- Closes the front of a microplate reader's dark chamber, and lets the plate carrier out.
- Datum: base plate's top, the middle of the chamber's width, and the wall's outer face, 8 mm in front of the chamber's inside.
- Side walls stand 282 mm apart; foam strips 3 mm thick fill the joints. Base plate and deck, 100 mm apart, have M4 clearance holes at ±100, 4 mm behind the outer face.
- The carrier is 104 wide, centred 5 to the right, with its underside 24 up. Plates on it reach 49 up.
- Its pusher's lug, 26 to 31 up, reaches 60 right of the carrier's middle and must be stopped by the inner face.
- The doorway's flat back leans forward 2.5° and passes 4 in front of the wall at 36 up. An 8 mm foam ring between them, 128 × 49 outside, is to be squeezed to 5.6.
- A reed switch, M8 × 1, sits 5 right and 73 up.
- 60 °C inside; 800 a year.

An upright wall has to seal against a doorway that leans 2.5°. Over the foam ring's 49 mm height that lean changes the gap by 49 × tan 2.5° = 2.1 mm, so the foam would be squeezed much less at the top than at the bottom. I mill the ring's seat at the same lean, about 0.5 mm deep at the top and 2.7 at the bottom. The squeeze is then even, and the seat's edge locates the ring.

The slot is 108 × 29 mm. It clears the carrier by 2 mm on each side and about 2 below, and the tallest plate, 23 mm, by about 2 above. The pusher's lug overlaps the slot's edge by 6 mm, so the plain inner face stops it without an added cam.

The wall is 8 mm aluminium bar, black anodised, which leaves 2 mm beside the M4 threads in its edges. At 278 mm long it leaves 2 mm at each end, where the foam strips are squeezed by a third. The switch screws into a tapped hole above the seat.

CAD program (OpenSCAD, mm):

```openscad
// Front wall. Its origin is at the base plate's top, in the middle of the chamber's width
// and of the wall's thickness: the outer face is at y = -4, and z is up.
// BASE, FORE, DOOR_X and the like are places in the whole reader.

$fn = 96;

DEPTH = 525;
SEAM = 212;
LOWER_DRAFT = 2.5;
THIN = 2.5;
DOOR_X = 29;
DOOR_DEPTH = 15;
DOOR_MAGNET_Z = 180;
SLOT_W = 108;  // the carrier's way out, for plates to 23 high
SLOT_Z = [129, 158];
SEAL_RIM = 10;
SEAL_GAP = 5.6;
BAR_T = 8;
BAR_H = 100;
BASE = 107;  // top of the base plate; the chamber lies between it and the deck
LEFT = -117;
RIGHT = 165;
FORE = -230;
MID_X = (LEFT + RIGHT) / 2;
END_HOLES = [-100, 100];
CORNER_GAP = 2;
SENSOR_D = 8;
SCREW_D = 4;
PITCH = 0.7;
FRONT_WALL = [MID_X, FORE - BAR_T / 2, BASE];
eps = 0.01;

// Hole down from z = 0.
module hole(d, depth) {
    translate([0, 0, -depth])
        cylinder(d = d, h = depth + eps);
}

// Blind thread, with the tap drill running on beyond it.
module tapped(d, depth) {
    hole(d, depth);
    hole(d - PITCH, depth + 2 * PITCH);
}

module chamber_wall(length, screws) {
    difference() {
        translate([-length / 2, -BAR_T / 2, 0])
            cube([length, BAR_T, BAR_H]);
        for (s = screws) {
            translate([s, 0, BAR_H])
                tapped(SCREW_D, 9);
            translate([s, 0, 0])
                rotate([180, 0, 0])
                    tapped(SCREW_D, 9);
        }
    }
}

// On the housing's front, which leans forward: x across, y up it, z out of it
module front() {
    translate([0, -DEPTH / 2 + SEAM * tan(LOWER_DRAFT), 0])
        rotate([90 + LOWER_DRAFT, 0, 0])
            children();
}

// On the floor of the foam ring's seat, which leans as the doorway's back does
module seal() {
    front()
        translate([DOOR_X, (SLOT_Z[0] + SLOT_Z[1]) / 2 - 1, -DOOR_DEPTH - THIN - SEAL_GAP])
            children();
}

module slot_outline(grow) {
    offset(r = 3.5 + grow)
        square([SLOT_W - 7, SLOT_Z[1] - SLOT_Z[0] - 7], center = true);
}

difference() {
    chamber_wall(RIGHT - LEFT - 2 * CORNER_GAP, END_HOLES);

    translate(-FRONT_WALL) {
        // the slot, and the seat for the light seal
        seal() {
            translate([0, 0, -BAR_T])
                linear_extrude(BAR_T + eps)
                    slot_outline(0);
            linear_extrude(BAR_T)
                slot_outline(SEAL_RIM + 0.3);
        }

        // the door sensor
        translate([DOOR_X, FORE - BAR_T / 2, DOOR_MAGNET_Z])
            rotate([90, 0, 0])
                cylinder(d = SENSOR_D, h = BAR_T + 2 * eps, center = true);
    }
}
```
